Two of these screws hold a peristaltic pump's head on its drive, and laboratory staff undo them from the front to change heads, so 6,000 a year are needed for five years. Each passes through 60 mm of plastic head, in a hole that narrows to 4.4 mm at a flat front seat 11.6 mm across, and enters an M4 x 0.7 brass insert that starts at the head's rear face, is 8 mm deep and is open behind. A 50 N push down on the head's front end can pull each screw with about 85 N; it is run in by hand, then tightened to 0.45 N m with a flat-bladed driver, among drips and wipes of 70% ethanol at 0 to 40 °C.

Length comes first: 60 mm of pump head plus 7 mm in the insert makes a 67 mm shank. Those 7 mm are 1.75 diameters, or ten turns, and stop 1 mm short of the insert's end. The thread is 12 long, so 5 mm of it stays free and the screw's head always seats before the thread runs out.

The head is 10.5 across and 11 high, enough for fingers to spin. Its seat area, less the 4.4 hole, is 71 mm². At 0.45 N m the clamp force is about 450 / (0.2 × 4) = 560 N, well over the 85 N pull, and it presses the plastic with 560 / 71 = 8 MPa. Fingers would need 450 / 5.25 = 86 N at the rim for that torque, so a slot 1.2 wide and 2 deep takes a driver.

The 30,000 screws are turned from 11 mm bar of stainless steel 303, on a sliding-head lathe that supports the slender shank. This cuts away 87% of the metal along the shank, but cold heading from 4 mm wire can't form the head: its 940 mm³ would take 75 mm of wire, nearly 19 diameters, and two blows gather only about 4.5. The steel stays bare. Blackened carbon steel would rust here, because the ethanol wipes take off the oil that its finish relies on.

The part in OpenSCAD (millimetres):

```openscad
// Mounting screw.

$fn = 96;

THUMB_D = 10.5;
THUMB_H = 11;
THUMB_L = 67;
THUMB_SLOT = [1.2, 2];
THUMB_CHAMFER = 1;
SHANK_D = 4;
eps = 0.01;

difference() {
    // head and shank
    rotate_extrude()
        polygon([
            [0, -THUMB_L],
            [SHANK_D / 2, -THUMB_L],
            [SHANK_D / 2, 0],
            [THUMB_D / 2, 0],
            [THUMB_D / 2, THUMB_H - THUMB_CHAMFER],
            [THUMB_D / 2 - THUMB_CHAMFER, THUMB_H],
            [0, THUMB_H]
        ]);

    // screwdriver slot
    translate([-THUMB_D, -THUMB_SLOT[0] / 2, THUMB_H - THUMB_SLOT[1]])
        cube([2 * THUMB_D, THUMB_SLOT[0], THUMB_SLOT[1] + eps]);
}
```
